A soil tester's carriage slides up and down two fixed 12 mm rods, driven by a ball screw midway between them. It needs two sliding blocks, 130 mm apart, so two a year. I want one drawing for both.

Datum: the screw's axis at the block's underside. The rods are at 45 mm to each side. Each runs in a bought ball bush, 21 mm outside, 30 mm long, rated 410 N. The screw's nut has a 24 mm body, 30 mm long, and a flange below the block with four M4 screws on a 32 mm circle. Only the upper block carries it; the 12 mm screw just passes the lower one.

The carriage plate lies 18 mm in front of the axis, with two M5 screws at ±26 mm, 15 mm up. A fixed plate stands 37.8 mm behind. The soil pushes up with 300 N, 74 mm in front of the axis, and in the shear test it also twists the carriage about a vertical axis with up to 8 N·m. Dusty.

The soil's 300 N at 74 mm makes 22 N·m. Across 130 mm that is 171 N a block, or 85 N a bush. The shear's 8 N·m, across the 90 mm between the rods, adds 89 N a rod, or 44 N a bush. The worst bush carries about 130 N of its 410 N, so one bush per rod is enough and its 30 mm length sets the block's height.

What matters is that both blocks have the same rod spacing, or the carriage binds. I mill them from 6061 plate and bore all three seats in one set-up. The bush seats are 0.03 mm over size: the bushes are bonded in, not pressed, so they keep their shape. They fill their seats and leave no room for a separate seal against the dust, so I use bushes with a seal at each end, which come in the same 12 x 21 x 30 mm.

The block is 124 mm wide and 36 mm deep, with 6.5 mm or more of metal round each bush. Both blocks get the 24.1 mm centre bore and the nut's threads; the lower one does not use them, and the screw passes with room. The front face has two M5 threads, 12 mm deep.

The part in CadQuery (millimetres):

```python
"""Bush block."""

import cadquery as cq

PITCH = {3: 0.5, 4: 0.7, 5: 0.8, 6: 1, 8: 1.25, 10: 1.5, 12: 1.75, 16: 2}
BOND = 0.03  # play of a seat that takes retaining compound
LEAD_IN = 0.5
FEED_ROD_Y = 45
FEED_BUSH = (12, 21, 30)  # bought with a seal at each end
BUSH_BLOCK = (36, 124, 30)
BUSH_BLOCK_BOLT = 26
NUT_D = 24
NUT_PCD = 32


def tap(spots, m, depth):
    """Blind tapped holes; the drill goes three pitches deeper."""
    return spots.cboreHole(m - PITCH[m], m, depth, depth + 3 * PITCH[m])


def seat(spots, d):
    """Bores that locate something, with their lead-in."""
    return spots.cskHole(d, d + 2 * LEAD_IN, 90)


length, width, height = BUSH_BLOCK
part = (
    cq.Workplane("XY")
    .box(length, width, height, centered=(True, True, False))
    .edges("|Z")
    .fillet(3)
)

bottom = part.faces("<Z").workplane(origin=(0, 0, 0))
part = seat(bottom.pushPoints([(0, -FEED_ROD_Y), (0, FEED_ROD_Y)]), FEED_BUSH[1] + BOND)

bottom = part.faces("<Z").workplane(origin=(0, 0, 0))
part = seat(bottom.pushPoints([(0, 0)]), NUT_D + 0.1)

bottom = part.faces("<Z").workplane(origin=(0, 0, 0))
part = tap(bottom.polarArray(NUT_PCD / 2, 45, 360, 4), 4, 8)

front = part.faces("<X").workplane(origin=(-length / 2, 0, height / 2))
part = tap(front.pushPoints([(-BUSH_BLOCK_BOLT, 0), (BUSH_BLOCK_BOLT, 0)]), 5, 12)

result = part
```
